- Closes the service opening in a robot's deck against rain, and lets two moving jacks and three cables through.
- Datum: x forward from the middle axle, y from the centreline.
- Deck: flat, 370 mm wide. The opening runs from x = -107 to 157 and y = -160 to 160. Ahead of x = 182 the deck slopes down; behind x = -140 stands the arm base.
- M6 threads in the deck at x = -119, 25 and 169 with y = ±171, and at x = -119 and 169 with y = 0.
- A foam seal under the lid is squeezed to 2 mm by solid spacers.
- Jacks: 36 mm tubes at y = ±68, leaning 44 to 50 degrees above level. Their axes cross the lid between x = -72 and -31. Rubber gaiters seal them to the lid's top.
- Cable glands M16 at (-40, 0), (25, -112) and (-46, 120).
- The tracks begin at y = ±211.
- 30 a year, one in each robot.

A flat sheet would seal, but its side edges would be limp and rain would run straight to the foam. I fold a 16 mm lip down each side. It stiffens the edge, hangs 12 mm below the deck's top and clears the hull by 1 mm. The ends stay flat, so the part is one laser blank of 1.9 mm 5052 with two bends of 2.5 mm inside radius.

The lid is 315 mm long, from x = -132 to 183, which leaves 8 mm to the arm base. It is 376 mm wide over the lips.

The jack slots follow from the swing. A 36 mm tube at 44 degrees cuts the lid over 52 mm, and its axis wanders by 41 mm. Slots of 102 x 46 mm at x = -53 leave about 5 mm all round.

Eight 6.6 mm holes take the screws, and three of 16.5 mm the glands.

The part in CadQuery (millimetres):

```python
"""Deck lid."""

import cadquery as cq

T_LID = 1.9
BEND_R = 2.5
CLEAR = {6: 6.6, 16: 16.5}
CREASE_X = 182
HULL_Y = 185
LID_X = -132
LIP_H = 16
LIP_GAP = 1
DECK_SCREWS = [(x, y) for x in (-119, 25, 169) for y in (-171, 171)] + [(-119, 0), (169, 0)]
DECK_GLANDS = [(-40, 0), (25, -112), (-46, 120)]
GLAND_D = 16
JACK_Y = 68
JACK_SLOT_X = -53
JACK_SLOT_L = 102
JACK_SLOT_W = 46
SIDES = (-1, 1)


def block(half, height, radius):
    """A block as long as the lid, up from the lip's lower edge, with its top long edges rounded."""
    return (
        cq.Workplane("XY", origin=(LID_X, 0, T_LID - LIP_H))
        .box(CREASE_X + 1 - LID_X, 2 * half, height, centered=(False, True, False))
        .edges("|X and >Z")
        .fillet(radius)
    )


def make_deck_lid():
    outside = block(HULL_Y + LIP_GAP + T_LID, LIP_H, BEND_R + T_LID)
    inside = block(HULL_Y + LIP_GAP, LIP_H - T_LID, BEND_R)
    return (
        outside.cut(inside)
        .faces(">Z")
        .workplane(origin=(0, 0, T_LID))
        .pushPoints([(JACK_SLOT_X, side * JACK_Y) for side in SIDES])
        .slot2D(JACK_SLOT_L, JACK_SLOT_W)
        .cutBlind(-LIP_H)
        .pushPoints(DECK_SCREWS)
        .hole(CLEAR[6])
        .pushPoints(DECK_GLANDS)
        .hole(CLEAR[GLAND_D])
    )


result = make_deck_lid()
```
